A motor rotor of about 1.15 kg that runs at 5,500 rpm has to be balanced to G2.5, and it needs a place at each end where mass can be added. The part sits on a 24.04 mm shaft seat against the end of a steel core and within 0.1 mm of its ring of magnets, which cover the diameters from 46.4 to 52.4 mm with alternating poles; a glass band is wound over magnets and ends alike, at 52.4 mm. There are two to a rotor, so 8,000 a year.

G2.5 at 576 rad/s allows 2.5/576 = 0.0043 mm of offset, or about 5 g mm on this rotor. That is what may remain, not what has to be corrected. Twelve 4 mm holes on a 39 mm circle take balancing putty. A full hole holds 38 mm³, which is 0.076 g at 2 g/cm³ and gives 1.5 g mm at 19.5 mm from the axis. The five holes on one side give 1.5 x (1 + 2 x 0.866 + 2 x 0.5) = 5.6 g mm per plate. Whether that is enough is still open: the starting unbalance of the first rotors has to be measured at both plates before the size of the holes is settled. With one every 30°, a correction can be placed close to the angle it needs, and nothing is drilled out of core or magnets.

The plate lies within 0.1 mm of the magnets' ends, and a steel one would short neighbouring poles. Brass C260 doesn't, and it blanks cleanly from strip. It is 3.04 mm thick.

The outside is 52.4 mm, flush with the magnets, so the glass band runs on over it without a step and the plate closes the ends of the magnet ring. The bore is reamed to 24 mm and presses onto the 24.04 mm seat, so the plate can't shift after balancing.

The part in CadQuery (millimetres):

```python
"""Balance plate."""

import cadquery as cq

STATOR_BORE = 54
POLES = 12
AIR_GAP = 0.5
BAND_T = 0.3
ROTOR_OD = STATOR_BORE - 2 * AIR_GAP
MAGNET_OD = ROTOR_OD - 2 * BAND_T
CORE_BORE = 24
PLATE_T, BALANCE_CIRCLE, BALANCE_HOLE = 3.04, 39, 4

result = (
    cq.Workplane("XY")
    .circle(MAGNET_OD / 2)
    .circle(CORE_BORE / 2)
    .polarArray(BALANCE_CIRCLE / 2, 0, 360, POLES)
    .circle(BALANCE_HOLE / 2)  # for the balancing putty
    .extrude(PLATE_T)
)
```
